A small motor's rotor goes in through a 58 mm opening in the rear bracket. Your part then closes that opening and carries the rear bearing.

Zero is the bracket's rear face round the opening; plus is rearward. The opening's wall runs from 0 to -4, and behind it there is a recess 77 mm across. The bearing, a 6202 (35 x 11), sits from -12 to -1 and must slide lengthwise under a wave washer, 28 x 34, worked at 1.5 mm behind it. Four M3 threads lie on a 33.5 mm radius, at 45 degrees to x. An earth lug reaches in to x = 30.1. A coupling hub, 29 mm across its wings, turns behind 3.9; it goes on the shaft after your part and should keep it from falling off during assembly.

The bearing carries 145 N. We build 20,000 a year.

The bearing's seat must be true to the opening, so spigot, flange face and seat are turned in one chucking on an A380 die casting.

The spigot is 57.97 mm across and 4 long, 0.03 smaller than the opening, with a 0.5 lead-in. The 35 mm seat runs from -12 to a floor at 0.5. It is bored to H7, 35.000 to 35.025, and the bearing's ring is 35.000 at most. That leaves the bearing free to slide and gives the washer its 1.5 mm. The hole in the floor is 27 mm: smaller than the washer's bore, so the washer is carried, and smaller than the wings, so the hub keeps the holder on the shaft.

The flange is 75 mm across and 3 thick, 0.9 short of the wings, with four 3.4 mm holes. A flat at x = 29.8 clears the earth lug by 0.3. Between hub and spigot the casting is cored out, which keeps its walls near 3 mm.

The model, in CadQuery:

```python
"""Bearing holder."""

import cadquery as cq

FRONT_L = 25
STACK_L = 35
TERMINAL_L = 19
S_STACK = FRONT_L
S_TERMINAL = S_STACK + STACK_L
S_REAR = S_TERMINAL + TERMINAL_L
CORE_DRAFT = 2
STOCK = 0.5  # machining stock on the die castings
LEAD_IN = 0.5
CLEAR = {2: 2.4, 2.5: 2.9, 3: 3.4, 4: 4.5, 6: 6.6}

REAR_BEARING = (15, 35, 11)
S_REAR_BEARING = 76
WEB_TO = 9
OPENING_D = 58
HOLDER_D, HOLDER_T, HOLDER_FLAT, HOLDER_HUB_R, HOLDER_HOLE, SPIGOT_L, SLIP = 75, 3, 29.8, 21, 27, 4, 0.03
S_HOLDER = S_REAR + WEB_TO
WAVE_H = 1.5
FAR = 70  # beyond every corner


def turned(profile):
    """A body of revolution about z from corners (r, z)."""
    return cq.Workplane("XZ").polyline(profile).close().revolve(360, (0, 0, 0), (0, 1, 0))


HOLDER_NOSE = S_REAR_BEARING - S_HOLDER
HOLDER_FLOOR = HOLDER_NOSE + REAR_BEARING[2] + WAVE_H
SPIGOT_CUT = [(HOLDER_D / 2 + 2, 0), ((OPENING_D - SLIP) / 2, 0), ((OPENING_D - SLIP) / 2, LEAD_IN - SPIGOT_L), ((OPENING_D - SLIP) / 2 - LEAD_IN, -SPIGOT_L)]
REAR_SEAT_CUT = [(REAR_BEARING[1] / 2 + LEAD_IN, HOLDER_NOSE), (REAR_BEARING[1] / 2, HOLDER_NOSE + LEAD_IN), (REAR_BEARING[1] / 2, HOLDER_FLOOR), (HOLDER_HOLE / 2 - 1, HOLDER_FLOOR)]


def holder_casting():
    spigot, seat, nose = OPENING_D / 2, REAR_BEARING[1] / 2, HOLDER_NOSE - STOCK
    flange = (
        cq.Sketch()
        .circle(HOLDER_D / 2)
        .push([(HOLDER_FLAT + FAR / 2, 0)])
        .rect(FAR, FAR, mode="s")  # leaves room for the earth lug
        .reset()
        .vertices()
        .fillet(3)
    )
    groove = (
        turned([(HOLDER_HUB_R - 0.1, -SPIGOT_L - 1), (spigot - 2.7, -SPIGOT_L - 1), (spigot - 3, 0), (HOLDER_HUB_R + 0.2, 0)])
        .faces(">Z")
        .edges()
        .fillet(1)
    )
    return (
        cq.Workplane("XY", origin=(0, 0, -STOCK))
        .placeSketch(flange)
        .extrude(HOLDER_T + STOCK, taper=CORE_DRAFT)
        .union(turned([(0, 0), (spigot + 0.7, 0), (spigot + 0.3, -SPIGOT_L), (0, -SPIGOT_L)]))
        .union(turned([(0, 0), (HOLDER_HUB_R, 0), (HOLDER_HUB_R - 0.5, nose), (0, nose)]))
        .cut(groove)
        .cut(turned([(0, nose), (seat - 0.3, nose), (seat - 0.8, HOLDER_FLOOR - STOCK), (HOLDER_HOLE / 2, HOLDER_FLOOR - STOCK), (HOLDER_HOLE / 2 + 0.2, HOLDER_T), (0, HOLDER_T)]))
    )


machining = turned([(0, HOLDER_NOSE - 2), (SPIGOT_CUT[0][0], HOLDER_NOSE - 2), *SPIGOT_CUT, (SPIGOT_CUT[-1][0], HOLDER_NOSE), *REAR_SEAT_CUT, (0, HOLDER_FLOOR)])
screw_holes = cq.Workplane("XY").polarArray(33.5, 45, 360, 4).circle(CLEAR[3] / 2).extrude(HOLDER_T)

result = holder_casting().cut(machining).cut(screw_holes)
```
